- The spindle carries the cutter's collet and the motor's rotor in a 13,000 rpm router.
- All positions are in mm from its lower end face.
- Collet: outer cone 1:10 on diameter, 11.4 mm at the end face, reaching 17.5 in. The 8 mm shank reaches 20.5 in.
- Collet nut: M14 x 1, over the first 9 mm.
- Lower bearing, 15 mm bore: 15.5 to 22.5. It must be held on the shaft both ways.
- Lock collar, 10 mm bore: 22.5 to 32.5.
- Fan, 9.4 mm bore: 32.5 to 39.
- Rotor with a balance bush at each end, 8 mm bore: 40.5 to 70.5.
- Upper bearing, 6 mm bore: 71.5 to 76.5.
- Loads: 30 N sideways at the cutter; 10 N·m from the nut to the collar at bit changes; 0.12 N·m from the motor.
- 50,000 a year.

The lower bearing passes over the 14 mm nose. Everything above it slides on from the top, so the diameters step down from there: 15, 10, 9.4, 8 and 6 mm. Each seat ends in a short lead-in for pressing. The whole shaft is 77 mm long, turned from 42CrMo4 bar, hardened, and then ground on the cone and on every seat but the fan's.

The bore follows the collet's cone to 19 mm depth, where it is 9.5 mm wide. It runs on straight to 20.5 mm for the shank's end.

The thread ends in a 2 mm relief, 12.6 mm across. The wall there is 1.07 mm and carries at most the nut's whole pull and torque, besides the collet's outward push. Tightening pulls with about 10/(0.2 x 0.014) = 3.6 kN. Over 39 mm² that is 92 MPa, and the 10 N·m add 48 MPa of shear. With a friction of 0.1, the collet pushes outward with about 3.6/(0.05 + 0.1) = 24 kN. Over the cone's 580 mm² that is 41 MPa, which stretches the wall around the bore with 41 x 5.2/1.07 = 200 MPa. All three together come to about 190 MPa (von Mises). Under the thread near the end face only 0.7 mm of wall is left, and the push makes about 41 x 5.7/0.7 = 330 MPa there. Hardened 42CrMo4 yields at 900 MPa or more, so both places hold.

A groove just below the lower bearing takes a circlip. The lock collar, resting on the step above, holds the bearing's other side.

The model, in build123d:

```python
"""Spindle, nose down on the Z axis. Its lower end face lies at z = 39, so a position in the brief is z - 39."""

from build123d import *

LOWER_BEARING, LOWER_Z, UPPER_BEARING, UPPER_Z = (15, 28, 7), 54.5, (6, 15, 5), 110.5  # 6902 and 696, sealed, clearance C3
RING_FIT = 0.005
SHAFT_RING = (14.3, 18.7, 1)
NOSE_Z = 39
NOSE_D = 14
SHOULDER_Z = 50.5
CONE_D = 11.4
CONE_TAPER = 1 / 10
CHUCK_D = 9.5
CHUCK_TOP = 59.5
COLLAR_Z = LOWER_Z + LOWER_BEARING[2]
COLLAR_BORE = 10
COLLAR_H = 10
FAN_Z = COLLAR_Z + COLLAR_H
FAN_BORE = 9.4
CORE_Z = 83.5
ROTOR_BORE = 8
BALANCE_H = 4
SPINDLE_TOP = UPPER_Z + UPPER_BEARING[2] + 0.5
SPINDLE_SEATS = [(LOWER_BEARING[0] + RING_FIT, COLLAR_Z), (COLLAR_BORE, FAN_Z), (FAN_BORE, CORE_Z - BALANCE_H), (ROTOR_BORE, UPPER_Z),
                 (UPPER_BEARING[0] + RING_FIT, SPINDLE_TOP)]  # diameter, upper end


def span(x0, x1, y0, y1):
    return [(x0, y0), (x1, y0), (x1, y1), (x0, y1)]


def turned(profile):
    with BuildPart(mode=Mode.PRIVATE) as p:
        with BuildSketch(Plane.XZ):
            Polygon(*profile, align=None)
        revolve(axis=Axis.Z)
    return p.part


def shaft_profile(stock=0.0):
    """The spindle from its nose up, each seat with a lead-in. The fan's seat is knurled, the others are ground."""
    points, z = [], SHOULDER_Z + 0.4 + stock
    for d, top in SPINDLE_SEATS:
        more = 0 if d == FAN_BORE else stock
        points += [(d / 2 + more, z), (d / 2 + more, top - 3 * (0.2 + more)), (d / 2 - 0.2, top)]
        z = top
    return points


CONE_END = NOSE_Z + (CONE_D - CHUCK_D) / CONE_TAPER


def nose_profile():
    r, relief = NOSE_D / 2, NOSE_D / 2 - 0.7
    return [(r - 0.7, NOSE_Z), (r, NOSE_Z + 0.7), (r, SHOULDER_Z - 2), (relief, SHOULDER_Z - 2), (relief, SHOULDER_Z), (LOWER_BEARING[0] / 2 - 0.4, SHOULDER_Z)]


with BuildPart() as p:
    add(turned([(0, NOSE_Z), *nose_profile(), *shaft_profile(), (0, SPINDLE_TOP)]))
    add(turned([(0, NOSE_Z), (CONE_D / 2, NOSE_Z), (CHUCK_D / 2, CONE_END), (CHUCK_D / 2, CHUCK_TOP), (0, CHUCK_TOP + 0.3 * CHUCK_D)]), mode=Mode.SUBTRACT)
    add(turned(span(SHAFT_RING[0] / 2, SHAFT_RING[1] / 2, LOWER_Z - SHAFT_RING[2] - 0.1, LOWER_Z)), mode=Mode.SUBTRACT)

result = p.part
```
